The brush deck of a floor scrubber hangs from its lifting actuator on a single cross pin. The actuator's rod end is a fork 20 mm wide overall, with a 6.4 mm gap and a 6.1 mm eye. On each side stands a 4 mm lug, with 20.6 mm between the two lugs, and each lug has an upright slot 6.6 mm wide in which the pin slides as the deck floats. Normal load is 200 N, but a jammed deck can draw the actuator's full 900 N. The pin is splashed with cleaning solution and must come out for service from one side. The yearly need is 300.

A plain headed pin with a clip does this, and comes out from one side. I turn it from stainless 303, which cuts well and stands the splashes.

The 6 mm shank suits the 6.1 mm eye and slides in the slots. A head of 10 mm can't pass a 6.6 mm slot. At the other end a 5 mm groove takes a standard retaining clip. Between head and clip there are 29.2 mm, against 28.6 mm over the lugs, so the pin never pinches them.

In a jam each lug carries 450 N, about 5.7 mm from the middle of the fork's cheek. That gives 450 × 5.7 / 21.2 mm³ = 121 MPa, which the steel bears. The groove lies outside the lugs and sees no bending. A small chamfer leads the pin in.

The part in CadQuery (millimetres):

```python
"""Deck pin."""

import cadquery as cq

LUG_T, LUG_GAP = 4, 20.6  # two lugs flank the actuator's rod
DECK_PIN_HALF = LUG_GAP / 2 + LUG_T + 0.2


def turned(profile):
    """A revolve about z of corners (diameter, z)."""
    points = [(diameter / 2, z) for diameter, z in profile]
    return cq.Workplane("XZ").polyline(points).close().revolve(360, (0, 0), (0, 1))


def groove(size, open_radius):
    diameter, z0, z1 = size
    return cq.Workplane("XY", origin=(0, 0, z0)).circle(open_radius).circle(diameter / 2).extrude(z1 - z0)


def pin_line(half):
    return [(0, -half - 5), (5.4, -half - 5), (6, -half - 4.7), (6, half), (10, half), (10, half + 1.6), (9.2, half + 2), (0, half + 2)]


def pin_groove(half):
    """DIN 6799, 5 mm."""
    return 5, -half - 0.95, -half - 0.2


half = DECK_PIN_HALF

result = turned(pin_line(half)).cut(groove(pin_groove(half), 5))
```
